Under the small cutting motor of a lawn mower, a rubber cuff has to be clamped against the motor's cup. Please design the clamp.

Datum: the cup's flat underside and the motor's axis. The cup is 51 mm across. The cuff is 1.5 mm thick and lies in a rebate flush with the underside, from 43 mm diameter outward, against a 0.3 mm bead between 46 and 48 mm. The motor is held by three M4 button-head screws from below, at 15 mm radius and 120° apart, with heads 2.2 mm high, and you can use those. A spinning boss 14 mm across comes up the middle to 1 mm below the underside. A spinning flange 36 mm across lies 7 mm below it. Wet grass flies about in there. 40,000 a year.

The motor screws already pull upward at the right place, so a flat plate under their heads is enough. It bears on the cup's underside within 43 mm and carries the cuff outside that. The cup's face therefore sets the squeeze: the bead takes 0.3 of 1.5 mm, or 20%, however hard the screws are driven.

I make it 51 mm across, level with the cup, so the bead is fully backed and nothing sticks out. The thickness is 1.5 mm. With the screw heads below, that leaves 3.3 mm to the spinning flange.

The middle hole is 16 mm, 1 mm clear of the boss all round, and the three screw holes are 4.3 mm. Stainless 304 stands the wet grass without a coating. With no bends, one press stroke pierces and blanks it.

CAD program (build123d, mm):

```python
"""Edge plate. The motor's axis is z, and z = 0 is the plate's lower face; the cup's underside lies on its upper face, at z = 1.5."""

import math
from build123d import *

HUB_BOSS = (14, 61)
MOTOR_SCREW_R = 15
EDGE_CUP_R = 25.5
CUFF_PLATE = 1.5


def polar(r, degrees):
    return r * math.cos(math.radians(degrees)), r * math.sin(math.radians(degrees))


def circle_of(r, count, start=0.0):
    return [polar(r, start + k * 360 / count) for k in range(count)]


def cuff_holes():
    """x, y, diameter: round the spinning boss, and for the motor's screws."""
    return [(0, 0, HUB_BOSS[0] + 2), *((x, y, 4.3) for x, y in circle_of(MOTOR_SCREW_R, 3, 90))]


cup_r = EDGE_CUP_R

with BuildPart() as plate:
    with BuildSketch():
        Circle(cup_r)
        for x, y, d in cuff_holes():
            with Locations((x, y)):
                Circle(d / 2, mode=Mode.SUBTRACT)
    extrude(amount=CUFF_PLATE)

result = plate.part
```
